- A blow mould is locked by two upright pins, 25 mm in diameter. A lifting bar of 20 mm diameter runs beside them, with its axis 47 mm from theirs. This part ties one pin's top end to the bar.
- The pin's top has an M8 thread on its axis. The bar passes right through and must not slip or turn in the part.
- The bar travels 45 mm. The lower finger moves between two lugs of the mould carrier that are 67 mm apart.
- The upper finger also lands on a flat pad round the pin's hole and so stops the bar.
- Normal force 100 N; allow 1 kN for a pin that sticks. The blow load doesn't pass through here.
- Two to a mould, 400 a year, indoors.

Height is the tight dimension: 67 mm between the lugs less 45 mm of travel leaves 22 mm. I make the finger 16 mm thick, which keeps 3 mm clear at each end. The M8 screw's head must not use that up, so it sinks into a counterbore 9 mm deep, with 7 mm of steel left under it.

The bar goes through a reamed 20 mm hole, 47 mm from the screw. A 6 mm cross hole at half thickness takes a spring pin through finger and bar. It lies where bending stress is lowest.

With 1 kN at the pin, the moment at the bar is 47 N m. Beside the bore two 7 mm walls remain, and the stress is about 83 MPa. C45 takes that without heat treatment.

The rest is a plain 34 × 81 mm block with 6 mm corners, milled, then reamed and cross drilled.

CAD program (FreeCAD, mm):

```python
"""Lock finger."""

import FreeCAD as App
import Part
from FreeCAD import Vector

UP = Vector(0, 0, 1)
DOWN = Vector(0, 0, -1)
OUT = Vector(1, 0, 0)
M8_CLEAR = 9
M8_COUNTERBORE = 15
LEAD_IN = 0.5  # chamfer at the mouths of round fits
FINGER_T = 16
FINGER_HALF = 17
LOCK_BAR_Y = 47
LOCK_BAR_D = 20
CROSS_PIN_D = 6

thickness = FINGER_T
radius = 6

part = Part.makeBox(2 * FINGER_HALF, LOCK_BAR_Y + 2 * FINGER_HALF, thickness,
                    Vector(-FINGER_HALF, -FINGER_HALF, 0))
upright = [e for e in part.Edges if e.BoundBox.ZLength > thickness / 2]
part = part.makeFillet(radius, upright)

bolt_top = Vector(0, 0, FINGER_T)
bar_top = Vector(0, LOCK_BAR_Y, FINGER_T)
pin_start = Vector(-FINGER_HALF, LOCK_BAR_Y, FINGER_T / 2)

holes = [
    Part.makeCylinder(M8_CLEAR / 2, FINGER_T, bolt_top, DOWN),
    Part.makeCylinder(M8_COUNTERBORE / 2, 9, bolt_top, DOWN),
    Part.makeCylinder(LOCK_BAR_D / 2, FINGER_T, bar_top, DOWN),
    Part.makeCone(LOCK_BAR_D / 2 + LEAD_IN, LOCK_BAR_D / 2, LEAD_IN, bar_top, DOWN),
    Part.makeCylinder(CROSS_PIN_D / 2, 2 * FINGER_HALF, pin_start, OUT),
]
for hole in holes:
    part = part.cut(hole)

result = part.removeSplitter()
Part.show(result)
```
